Design the front wall of the battery bay under a small electric vehicle. It hangs from a cross beam and carries one side of a battery that rolls out sideways.

- Datum: vehicle centre on the road; x across, y to the rear, z up.
- Beam above: aluminium, underside at z = 300, from y = -460 to -500, reaching x = ±476.
- Bay end plate: aluminium, at x = 385 to 391, z = 165 to 300; it butts against this wall from behind.
- Roller track: its back lies at y = -494; three M6 bolts at x = -350, 0 and 350, z = 205.
- Battery lock: M16 neck, 14 mm long with an 8 mm nut, at x = -390, z = 239, pointing along y.
- Load: braking at 1 g pushes the 95 kg battery against the track with 930 N, at z = 239.
- Keep 150 mm above the road. Spray, stones and salt.
- 500 a year.

This is a flat plate that hangs from the beam by one long weld, so I cut it by laser from 6061-T6 and weld it to beam and end plate before coating.

It is 6 mm thick. That fills the space between the track's back at y = -494 and the beam's outer face at -500, and leaves 8 mm of the lock's neck for its nut. The braking load bends it at the weld: 930 x 61 = 57 N m over a section of 840 x 6² / 6 = 5,040 mm³, or 11 MPa.

The plate runs from x = -420 to 420, so it has 22 mm of metal beyond the lock's hole and covers the end plate at the other side. It ends at z = 165, level with the end plate.

Three holes of 6.6 mm take the track's bolts, and one of 16.5 mm takes the lock's M16 neck. A coat 0.08 mm thick narrows that one to 16.34 mm, and the neck still passes; a hole of 16 mm would shrink to 15.84 mm, and the neck would not go in. The lower corners are rounded to 12 mm. The part is too long to tumble, so its edges are broken on the router.

The part in build123d (millimetres):

```python
"""Front partition."""

from collections import namedtuple
from build123d import *

Y = Vector(0, 1, 0)
CUT = Mode.SUBTRACT
BOTH = (-1, 1)
FRONT, REAR = BOTH
FAR = 2000
SILL_Z = 300
STEM_D = 16
STEM_HOLE_D = STEM_D + 0.5  # lets the lock's neck through after coating
RAIL = (40, 80, 4)
RIB_T = 6
BAY_BEAM_Y = 480
BAY_END = BAY_BEAM_Y + RAIL[0] / 2
PARTITION_X, PARTITION_Z = 420, 165
TRACK_Z = 235
RUNNER = (30, 8)
RUNNER_END = 385
LATCH_D = 10
LATCH_X = -RUNNER_END - LATCH_D / 2
Row = namedtuple("Row", "standard d length way heads")
CLEARANCE = {3: 3.4, 4: 4.5, 4.2: 4.5, 4.8: 5.5, 5: 5.5, 6: 6.6, 8: 9, 10: 11, 12: 12.5}
TRACK_BOLTS = Row("ISO4017", 6, 16, -Y, [(x, BAY_END, TRACK_Z - 30) for x in (-350, 0, 350)])


def about(middle, size):
    return middle - size / 2, middle + size / 2


def sided(side, *values):
    return tuple(side * v for v in values)


def block(xs, ys, zs, mode=Mode.ADD):
    """A box between limits."""
    with Locations(tuple(sum(span) / 2 for span in (xs, ys, zs))):
        Box(*(abs(b - a) for a, b in (xs, ys, zs)), mode=mode)


def rods(points, way, d, length, mode=Mode.ADD):
    """Cylinders that start at the points and run along way."""
    with Locations(*(Plane(Vector(p), z_dir=way) for p in points)):
        Cylinder(d / 2, length, align=(Align.CENTER, Align.CENTER, Align.MIN), mode=mode)


def bores(points, way, d, depth):
    rods(points, way, d, depth, CUT)


def clearance(row, place=Location()):
    """Holes that the row's screws pass through."""
    screw_holes(row, CLEARANCE[row.d], place)


def screw_holes(row, d, place):
    with Locations(*(place * seat for seat in seats(row))):
        Cylinder(d / 2, row.length + 3, align=(Align.CENTER, Align.CENTER, Align.MAX), mode=CUT)


def facing(point, z_dir, x_dir=None):
    return Location(Plane(Vector(point), x_dir=x_dir, z_dir=z_dir))


def seats(row):
    return [facing(head, -row.way) for head in row.heads]


def half_turn(sign):
    """Turns what is drawn for the left side or the rear to the right side or the front."""
    return Rot(0, 0, 90 - 90 * sign)


end = FRONT

with BuildPart() as plate:
    block(about(0, 2 * PARTITION_X), sided(end, BAY_END - RIB_T, BAY_END), (PARTITION_Z, SILL_Z))
    fillet(plate.edges().filter_by(Axis.Y).group_by(Axis.Z)[0], 12)
    clearance(TRACK_BOLTS, half_turn(end))
    bores([(LATCH_X, 0, TRACK_Z + RUNNER[1] / 2)], end * Y, STEM_HOLE_D, FAR)

result = plate.part
```
